- Job: lower housing of a robot vacuum's emptying dock. It holds the 230 V supply and the control board, and carries the 2.3 kg tower.
- Datum: x from the dock's centre plane, y rearward from the parked robot's axle, z from the floor.
- Below: base with its top at z 23 and screw points at (11, 196), (79, 228), (-40, 260). Its front apron ends at y 187.8, up to z 34. A collar of 39.4 mm round the riser tube stands on it, up to z 33.
- Above: tower underside at z 119 behind y 207, rising toward the front; level screw seats at (±93, 200) and (±93, 258).
- Passing through: riser tube of 35 mm at (-70, 232), two leads at (-36, 228).
- Inside: supply board with holes 69.9 × 44.5 apart; control board with holes 102 × 46 apart, whose infrared beacons look forward at z 62 to 92.
- Outside: front pane 206 × 80 × 1.2, oval inlay 44 × 17 × 1 on the right, cord bushing for a 2 mm panel at the rear.
- Users must not be able to open it.
- 30,000 a year.

Mains parts call for a flame-retardant grade, so this is ABS V0, injection moulded as one tub with 3 mm walls. It is open at the top. Boards and screws go in from above, and the tower then closes it, so no lid is left for a user to free.

The sides narrow downward by 0.6° to leave the mould. Four posts rise to z 119 for the tower. They are 93 mm tall inside, so they are cored from below to keep their walls thin. Shorter posts carry the control board at z 72, and bosses hold the supply at z 35.

The front has a recess 1.2 mm deep for the pane. Behind it a 120 × 30 mm opening lets the beacons through, and the glued pane covers it. The oval recess is blind. At the cord the wall is thinned from 3 to 2 mm for the bushing. These three side features each need a slide.

The part in CadQuery (millimetres):

```python
"""Pedestal. The mains room: no opening that a user can free leads into it."""

import math
import cadquery as cq

WALL = 2
DRAFT = 0.6
RIB_BLEND = 0.6  # the roots of the posts
SIDES = (1, -1)  # right, left
SCREW = dict(d=2.9, length=9.5, head=5.5, high=2.4, pilot=2.3, clear=3.4, boss=6.4)
DOCK_WALL, GATE_SINK = 3, 0.6
PLINTH_Z = 23
DOCK_LEADS = (-36, 228)
TOWER = (-108.5, 108.5, 114, 289)
CHIN_Z, SHELL_FLOOR_Z, SLOPE_END_Y = 161, 119, 207
PEDESTAL, PEDESTAL_TOP, PEDESTAL_R, PEDESTAL_FRONT_R = (-106.5, 106.5, 187, 271), 130, 10, 3
PANE, PANE_Z, PANE_T, PANE_GATE = 206, (42, 122), 1.2, 30
OVAL, OVAL_SIZE, OVAL_T = (238, 48.5), (44, 17), 1
PEDESTAL_POSTS = [(s * 93, y) for y in (200, 258) for s in SIDES]
PEDESTAL_SCREWS = [(11, 196), (79, 228), (-40, 260)]
SUPPLY, SUPPLY_PITCH, SUPPLY_Z = (11, 225), (69.9, 44.5), 35
DOCK_BOARD_Z = 72
DOCK_BOARD_SCREWS = [(x, y) for x in (-40, 62) for y in (200, 246)]
CORD, CORD_PANEL = (78, 45), 2  # the wall is thinned to what the bushing takes
RISER = (-70, 232)
RISER_D = 35


def rect(x0, x1, y0, y1, r=0):
    sketch = cq.Sketch().push([((x0 + x1) / 2, (y0 + y1) / 2)]).rect(x1 - x0, y1 - y0).reset()
    return sketch.vertices().fillet(r).reset() if r else sketch


def discs(places, d):
    return cq.Workplane("XY").pushPoints(places).circle(d / 2)


def drafted(outline, root, tip):
    """Solids that have the outline at the level root and narrow toward the level tip."""
    body = outline.extrude(abs(tip - root), taper=DRAFT)
    return (body if tip > root else body.mirror("XY")).translate((0, 0, root))


def facing(angle, at=(0, 0, 0), lean=0):
    """An upright plane that looks toward a compass angle, with y up; lean tips its top outward."""
    a, b = math.radians(angle), math.radians(lean)
    return cq.Plane(
        origin=at,
        xDir=(-math.sin(a), math.cos(a), 0),
        normal=(math.cos(a) * math.cos(b), math.sin(a) * math.cos(b), -math.sin(b)),
    )


def level(plane, z):
    return cq.Workplane(plane).workplane(offset=z)


def slope(height, draft=DRAFT):
    return height * math.tan(math.radians(draft))


def posts(places, under, top, bore=5.6):
    shafts = drafted(discs(places, bore + 3.4 + 2 * slope(top - under)), under + 1, top - 9)
    return shafts.union(drafted(discs(places, SCREW["boss"] + 0.2), top - 9, top))


def post_cores(places, under, top, bore=5.6):
    """A tall post is cored from under the floor, and takes its screw from above."""
    return drafted(discs(places, bore + 2 * slope(top - under)), under - 1, top - 11)


def pilots(places, mouth, floor, screw=SCREW):
    """Deep pilot holes, drafted; they have their size half way along the screw's thread."""
    return drafted(discs(places, screw["pilot"] + slope(screw["length"])), mouth, floor)


def pedestal_outline(by=0):
    x0, x1, y0, y1 = PEDESTAL
    outline = (
        rect(x0 + by, x1 - by, y0 + by, y1 - by)
        .vertices("<Y").fillet(PEDESTAL_FRONT_R).reset()
        .vertices(">Y").fillet(PEDESTAL_R - by).reset()
    )
    return cq.Workplane("XY").placeSketch(outline)


PANE_PLANE = facing(-90, (0, PEDESTAL[2], PEDESTAL_TOP), DRAFT)
OVAL_PLANE = facing(0, (PEDESTAL[1] - slope(PEDESTAL_TOP - OVAL[1]), *OVAL), DRAFT)
CORD_PLANE = facing(90, (CORD[0], PEDESTAL[3] - slope(PEDESTAL_TOP - CORD[1]), CORD[1]), DRAFT)
SUPPLY_SCREWS = [(SUPPLY[0] + i * SUPPLY_PITCH[0] / 2, SUPPLY[1] + k * SUPPLY_PITCH[1] / 2) for i in SIDES for k in SIDES]


def pane_outline(grow=0):
    return rect(-PANE / 2 - grow, PANE / 2 + grow, PANE_Z[0] - PEDESTAL_TOP - grow, PANE_Z[1] - PEDESTAL_TOP + grow, 3 + grow)


floor, through = PLINTH_Z + DOCK_WALL, -DOCK_WALL - 0.6

room = drafted(pedestal_outline(DOCK_WALL), PEDESTAL_TOP, floor).faces("<Z").edges().fillet(DOCK_WALL / 2)

# All that lies above the underside of the tower
chin = (
    cq.Workplane("YZ")
    .workplane(offset=-120)
    .polyline([
        (TOWER[2] + 4, CHIN_Z - 1.5),
        (SLOPE_END_Y, SHELL_FLOOR_Z),
        (300, SHELL_FLOOR_Z),
        (300, 310),
        (TOWER[2] + 4, 310),
    ])
    .close()
    .extrude(240)
    .edges(cq.selectors.NearestToPointSelector((0, SLOPE_END_Y, SHELL_FLOOR_Z)))
    .fillet(40)
)

pedestal = drafted(pedestal_outline(), PEDESTAL_TOP, PLINTH_Z).cut(room).cut(chin)

# for the stub of the pane's gate, under the tower
gate_x, gate_y, gate_half = PANE_GATE / 2 + 2, PANE_Z[1] - PEDESTAL_TOP, 0.2 + GATE_SINK
gate_room = rect(-gate_x, gate_x, gate_y - gate_half, gate_y + gate_half, 0.5)
pedestal = pedestal.cut(level(PANE_PLANE, -PANE_T).placeSketch(pane_outline(0.2)).extrude(5 + PANE_T))
pedestal = pedestal.cut(level(PANE_PLANE, -PANE_T).placeSketch(gate_room).extrude(5 + PANE_T))

# the beacons shine through here
beacons = rect(-60, 60, DOCK_BOARD_Z - PEDESTAL_TOP - 10, DOCK_BOARD_Z - PEDESTAL_TOP + 20, 3)
pedestal = pedestal.cut(level(PANE_PLANE, through).placeSketch(beacons).extrude(5 - through))

# a blind recess
pedestal = pedestal.cut(level(OVAL_PLANE, -OVAL_T).slot2D(OVAL_SIZE[0] + 0.4, OVAL_SIZE[1] + 0.4).extrude(5 + OVAL_T))

# for the cord
cord_hole = (
    level(CORD_PLANE, through).circle(12 / 2).extrude(5 - through)
    .intersect(level(CORD_PLANE, through).rect(13, 10.8).extrude(5 - through))
)
pedestal = pedestal.cut(cord_hole)
pedestal = pedestal.cut(level(CORD_PLANE, CORD_PANEL - DOCK_WALL).circle(16 / 2).extrude(5 - CORD_PANEL + DOCK_WALL))

pedestal = (
    pedestal
    .union(posts(PEDESTAL_POSTS, PLINTH_Z, SHELL_FLOOR_Z, 7.4))
    .union(posts(DOCK_BOARD_SCREWS, PLINTH_Z, DOCK_BOARD_Z))
    .cut(post_cores(PEDESTAL_POSTS, PLINTH_Z, SHELL_FLOOR_Z, 7.4))
    .cut(pilots(PEDESTAL_POSTS, SHELL_FLOOR_Z, SHELL_FLOOR_Z - 9.6))
    .cut(post_cores(DOCK_BOARD_SCREWS, PLINTH_Z, DOCK_BOARD_Z))
    .cut(pilots(DOCK_BOARD_SCREWS, DOCK_BOARD_Z, DOCK_BOARD_Z - 9.6))
)

# the roots of the posts
pedestal = pedestal.edges(cq.selectors.BoxSelector((-95, 195, floor - 0.1), (95, 260, floor + 0.1))).fillet(RIB_BLEND)

# Screw bosses, cored 0.6 deep into the floor that they stand on, which leaves 2.4 of its 3
pedestal = (
    pedestal
    .union(drafted(discs(SUPPLY_SCREWS, SCREW["boss"] + 2 * slope(SUPPLY_Z - floor)), floor - 0.5, SUPPLY_Z))
    .cut(pilots(SUPPLY_SCREWS, SUPPLY_Z, floor - 0.6))
)

for places, d in ((PEDESTAL_SCREWS, SCREW["clear"]), ([RISER], RISER_D + 5), ([DOCK_LEADS], 8)):
    pedestal = pedestal.cut(discs(places, d).extrude(DOCK_WALL).translate((0, 0, PLINTH_Z)))

result = pedestal
```
